A picture light's arm stands upright on its wall box, and this piece joins the two. 40,000 are needed a year, two per lamp.

- The arm is a steel tube, 6 mm outside and 4 mm bore, square to the box's top.
- The box's top is two steel sheets, 2.8 mm together, with an 8.4 mm hole through both. The joint is tightened from inside and must hide the hole.
- There is 12 mm of free height under the sheets.
- Worst load: 20 N down, acting 182 mm in front of the arm's axis.
- In one of the two arms a 2.6 mm sleeve with leads runs through. A soft bush, 4 mm outside, is pushed in from below to protect it.
- Visible from the room; polished brass look.

The joint has to be hollow, stiff and neat from above. The collar is turned from S355 steel, so it brazes to the steel arm and is plated together with it.

Above the sheets it is a 13 mm disc, 7 mm high, which covers the 8.4 mm hole. A socket 6.1 mm across and 5 mm deep takes the arm, with 0.05 mm all round for the braze.

Below, an M8 x 1 stub passes the hole and reaches 6.7 mm under the sheets, enough for a toothed washer and a thin nut. The fine thread leaves more metal round the bore. A 2 mm long relief, 6.6 mm across, lies within the sheets, so the nut runs on full thread. At that weakest section the load gives at most 20 × 182 / 24.4 mm³ = 149 MPa, well under the 355 MPa yield.

The 4 mm bore matches the arm's and takes the bush; its lower mouth is countersunk to 5 mm.

CAD program (OpenSCAD, mm):

```openscad
// Collar.

$fn = 96;

ARM_D = 6;
ARM_WALL = 1;
COLLAR_D = 13;
COLLAR_H = 7;
SOCKET_D = 6.1;  // braze socket
SOCKET_H = 5;
STUB_D = 8;
STUB_L = 9.5;
RELIEF_D = 6.6;
RELIEF_W = 2;
DUCT_D = ARM_D - 2 * ARM_WALL;
EDGE = 0.5;
COLLAR = [
    [STUB_D / 2 - 0.7, -STUB_L],
    [STUB_D / 2, 0.7 - STUB_L],
    [STUB_D / 2, 0],
    [COLLAR_D / 2, 0],
    [COLLAR_D / 2, COLLAR_H - EDGE],
    [COLLAR_D / 2 - EDGE, COLLAR_H]
];
eps = 0.01;

module profile(outline) {
    polygon(concat(
        [[0, outline[0][1]]],
        outline,
        [[0, outline[len(outline) - 1][1]]]
    ));
}

module relief() {
    translate([RELIEF_D / 2, -RELIEF_W])
        square([(STUB_D - RELIEF_D) / 2 + eps, RELIEF_W]);
}

difference() {
    rotate_extrude()
        difference() {
            profile(COLLAR);
            relief();
        }

    // socket
    translate([0, 0, COLLAR_H - SOCKET_H])
        cylinder(d = SOCKET_D, h = SOCKET_H + eps);

    // duct, countersunk at the stub end
    translate([0, 0, -STUB_L - eps]) {
        cylinder(d = DUCT_D, h = STUB_L + COLLAR_H + 2 * eps);
        cylinder(r1 = DUCT_D / 2 + EDGE + eps, r2 = DUCT_D / 2 - eps, h = EDGE + 2 * eps);
    }
}
```
